- Carries the upright servo motor that turns a robot arm on its base, and lets its toothed belt be tightened.
- Datum: the motor shaft. The driven axis is parallel to it, 72 mm away.
- Motor: 1.55 kg, 60 mm square, pilot 50 mm across, four through holes for M5 on a 70 mm circle. It hangs under the part.
- Support: four hexagon posts with M5 threads in their ends, on a 130 mm circle round the driven axis, at 45° to the line between the axes.
- A harness with its plugs comes down the driven axis. A tie bracket for it hangs from this part by two M4 screws, 113 mm from the shaft and 7 mm to each side of the line.
- Belt pull up to 250 N; the shaft needs about 2 mm of adjustment each way.
- Room: a drum of 110 mm inside radius round the driven axis.
- Two M5 earth screws with 9.5 mm heads sit in the deck above, beyond the driven axis: one 129 mm from the shaft along the line and 31.5 mm to the left of it, seen from the shaft, the other 136 mm along and 10 mm to the right. A driver must reach both from below with this part in place.
- 400 a year.

One flat plate can hold the motor, reach all four posts and slide as a whole to tighten the belt. I cut it by laser from S235, tap it in a jig and zinc plate it.

The thickness follows from the motor's screws: 5 mm gives an M5 thread one diameter of grip, so no nuts are needed above the plate. The pilot hole is 50.3 mm.

Each post gets a slot of 9.5 x 5.6 mm, its length along the line of the axes. An M5 screw can move 2.25 mm each way in it, while the 5.6 mm width keeps the shaft on the line of the axes.

A window of 68 x 88 mm round the driven axis lets harness and plugs through. The 13 mm strip left beyond it takes the two M4 threads of the tie bracket. Between the two far posts the edge is set back 8 mm, so that a driver gets past it to both earth screws. At the motor's end the plate narrows from 106 to 62 mm, because square corners there would hit the drum.

The model, in CadQuery:

```python
"""Base motor plate."""

import math
import cadquery as cq

MOTOR_PILOT, MOTOR_PCD, MOTOR_M = 50, 70, 5
BELT_PITCH = 3
BELT_DRIVEN, BELT_DRIVER, BELT_LENGTH = 52, 52, 300


def pitch_r(teeth):
    return teeth * BELT_PITCH / (2 * math.pi)


def centres(driven, driver, length):
    """The distance between the pulleys at which the belt is taut."""
    r1, r2 = pitch_r(driven), pitch_r(driver)
    free = length - math.pi * (r1 + r2)
    return (free + math.sqrt(free**2 - 8 * (r1 - r2) ** 2)) / 4


BRACKET_HOLES = 14
HUB_PCD = 130


def polar(r, angle, centre=(0, 0)):
    return centre[0] + r * math.cos(math.radians(angle)), centre[1] + r * math.sin(math.radians(angle))


def bolt_circle(pcd, n, start=0):
    return [polar(pcd / 2, start + 360 * k / n) for k in range(n)]


def shifted(points, by):
    return [(u + by[0], v + by[1]) for u, v in points]


def rounded_polygon(corners, t):
    body = cq.Workplane("XY").polyline([c[:2] for c in corners]).close().extrude(t)
    for u, v, radius in corners:
        body = body.edges(cq.selectors.NearestToPointSelector((u, v, t / 2))).fillet(radius)
    return body


def rounded_windows(width, height, radius, places, t):
    return cq.Workplane("XY").pushPoints(places).rect(width, height).extrude(t).edges("|Z").fillet(radius)


def bracket_screws(at, angle):
    """The two screws of a harness bracket whose leg lies at that angle from them."""
    return [polar(BRACKET_HOLES / 2, angle + s, at) for s in (-90, 90)]


STANDOFFS = bolt_circle(HUB_PCD, 4, 45)
HUB_BRACKET = (-41, 0)

AXIS_1 = (-centres(BELT_DRIVEN, BELT_DRIVER, BELT_LENGTH), 0)
BASE_PLATE_SLOTS, BASE_BRACKET = shifted(STANDOFFS, AXIS_1), shifted([HUB_BRACKET], AXIS_1)[0]
OUTLINE = [(-127, -53, 6), (-16, -53, 6), (31, -31, 8), (31, 31, 8), (-16, 53, 6), (-127, 53, 6), (-127, 40, 3), (-119, 34, 3), (-119, -34, 3), (-127, -40, 3)]

# A plate as thick as the motor's screws, which slides along x to tighten the belt
t = MOTOR_M

result = (
    rounded_polygon(OUTLINE, t)
    .cut(rounded_windows(9.5, 5.6, 2.6, BASE_PLATE_SLOTS, t))
    .cut(rounded_windows(68, 88, 10, [AXIS_1], t))
    .pushPoints([(0, 0)])
    .circle((MOTOR_PILOT + 0.3) / 2)
    .cutBlind(t)
    .pushPoints(bolt_circle(MOTOR_PCD, 4, 45))
    .circle(MOTOR_M / 2)
    .cutBlind(t)
    .pushPoints(bracket_screws(BASE_BRACKET, 0))
    .circle(4 / 2)
    .cutBlind(t)
)
```
